Each flank of a drone's electronics bay, 20 mm high between two plates, needs a closing panel that also carries a small board; 600 are used a year, and one shape should serve both sides. From the midpoint between the feet of two 6 mm posts, 46 mm apart along the flank, the body's outer face is 4 mm outward. On the left a 13 × 12 mm board with a USB-C socket sits 12 mm toward the tail and 4.5 mm inward, its underside 10.7 mm and its socket's axis 13.9 mm up, on two 2.2 mm tapping screws that stand 8 mm inward and 6.8 mm apart along the flank, and must admit a plug with a 12.35 × 6.5 mm grip; on the right an 11 mm square radio receiver is taped down at the same height and as far inward, but 12 mm toward the nose, 3 mm motor leads pass below both, and the bay needs air.

Sleeves, shelf and windows in one piece would need a mould with slides, which 600 a year hardly repay, so the panel is printed in PA12 powder and dyed black.

It slides over the posts on two 6.3 mm bores and is 19.8 mm high, so the plates trap it without screws of its own. The wall between the sleeves is 1.6 mm thick, less two recesses 0.5 mm deep in its outer face. A 14 × 14 mm shelf carries the socket board or, with the panel turned half round, the receiver. The shelf is 5.5 mm thick to give the tapping screws a hold, and still leaves 5.2 mm below for the leads.

Two windows of 12.6 × 6.8 mm lie symmetrically in the wall. One admits the plug's grip with 0.25 mm to spare in width; the other lets air through.

The model, in CadQuery:

```python
"""Side panel. Slides over two standoffs; its origin lies between their feet."""

import cadquery as cq

PLATE = 3
ARM_T = 8
POST_L = 20
Z_BOTTOM = 66
Z_ARM = Z_BOTTOM + PLATE
Z_MIDDLE = Z_ARM + ARM_T
Z_BAY = Z_MIDDLE + PLATE
PRESS_NUT_H = 1.5
TAPPING_PILOT = 1.7
SLEEVE_BORE = 6.3  # a printed sleeve over a 6 mm standoff
BOARD_T = 1.6
GROMMET_FOOT = 3
GROMMET_HEAD = 1.6
GROMMET_H = GROMMET_FOOT + BOARD_T + GROMMET_HEAD
Z_STACK = Z_BAY + PRESS_NUT_H
Z_ESC = Z_STACK + GROMMET_FOOT
Z_FC = Z_ESC + GROMMET_H
PORT_X, PORT_Y, PORT_SIZE, USB_SIZE = 33.5, 12, (13, 12), (7.3, 9, 3.2)  # USB-C socket on its board, behind the left panel
PORT_HOLES = [(-3.5, -3.4), (-3.5, 3.4)]
SHELF_T = 5.5
SIDE_POST = (38, 23)
BODY_HALF = 42
PANEL_WALL = 1.6


def both_sides(half):
    """The nodes of the +x half of an outline, and their twins at -x."""
    return half + [(-n[0], *n[1:]) for n in reversed(half)]


def pair(*points):
    return [(s * p[0], *p[1:]) for p in points for s in (1, -1)]


def twins(corners):
    return [corners, [(-x, y) for x, y in reversed(corners)]]


y, face, shelf = SIDE_POST[1], BODY_HALF - SIDE_POST[0], Z_FC - Z_BAY
height = POST_L - 0.2
outside = cq.Workplane("YZ", origin=(face, 0, 0))

wall = cq.Workplane().center(face - PANEL_WALL / 2, 0).rect(PANEL_WALL, 2 * y).extrude(height)
panel = (
    cq.Workplane()
    .pushPoints([(-0.3, -y), (-0.3, y)])
    .rect(2 * face + 0.6, 2 * face + 0.6)
    .extrude(height)
    .edges("|Z")
    .fillet(3)
    .union(wall)
    .cut(cq.Workplane().pushPoints([(0, -y), (0, y)]).circle(SLEEVE_BORE / 2).extrude(height))
)

for corners in twins([(8, 12), (11, 8.5), (19, 8.5), (19, POST_L), (8, POST_L)]):
    panel = panel.cut(outside.polyline(corners).close().extrude(-0.5))

panel = panel.cut(outside.polyline(both_sides([(5.5, 0), (3, 4)])).close().extrude(-PANEL_WALL))
panel = panel.cut(  # for a USB-C plug's grip and for cooling air
    outside.pushPoints(pair((PORT_Y, shelf + BOARD_T + USB_SIZE[2] / 2)))
    .rect(12.6, 6.8)
    .extrude(-PANEL_WALL)
    .edges("|X")
    .fillet(2.5)
)

panel = panel.union(  # shelf of the USB port or the receiver
    cq.Workplane(origin=(PORT_X - SIDE_POST[0], PORT_Y, shelf))
    .rect(PORT_SIZE[0] + 1, PORT_SIZE[1] + 2)
    .extrude(-SHELF_T)
    .pushPoints(PORT_HOLES)
    .hole(TAPPING_PILOT)
)

result = panel
```
